A machine tool's cast-iron bed is lifted by bars pushed through round holes in its side walls. Between lifts the holes must be closed, because cables run inside the bed.

- Each hole is 70 mm across, in a flat, vertical iron wall 18 mm thick that can be drilled and tapped.
- Keep within 75 mm of the hole's centre.
- Coolant runs down the wall, so the cover must lap well over the hole's edge.
- It carries no load. One person must be able to take it off from outside with a screwdriver.
- 240 a year, four to a machine.

The cover has to shed drips and come off easily; it needs no strength. A flat disc of 1.52 mm DC01 steel does that, laser cut and powder coated.

Its diameter of 104 mm laps the 70 mm hole by 17 mm all round. That ring also leaves room for the fastening: one M6 pan-head screw, 43 mm from the centre. The thread in the wall then keeps 5 mm of iron between itself and the lifting hole, and the 12 mm head stays inside the disc's edge.

One screw is enough for a piece of about 100 g. With the screw at the top, the disc hangs straight by its own weight. It has no bends, so nothing needs setting up after the laser.

CAD program (OpenSCAD, mm):

```openscad
// Lifting cap.

$fn = 192;

SHEET = 1.52;  // 16 gauge
LIFT_CAP_D = 104;
LIFT_CAP_SCREW = [0, 43];
LIFT_CAP_HOLE_D = 6.6;  // M6 clearance
eps = 0.01;

difference() {
    cylinder(d = LIFT_CAP_D, h = SHEET);
    translate([LIFT_CAP_SCREW.x, LIFT_CAP_SCREW.y, -eps])
        cylinder(d = LIFT_CAP_HOLE_D, h = SHEET + 2 * eps);
}
```
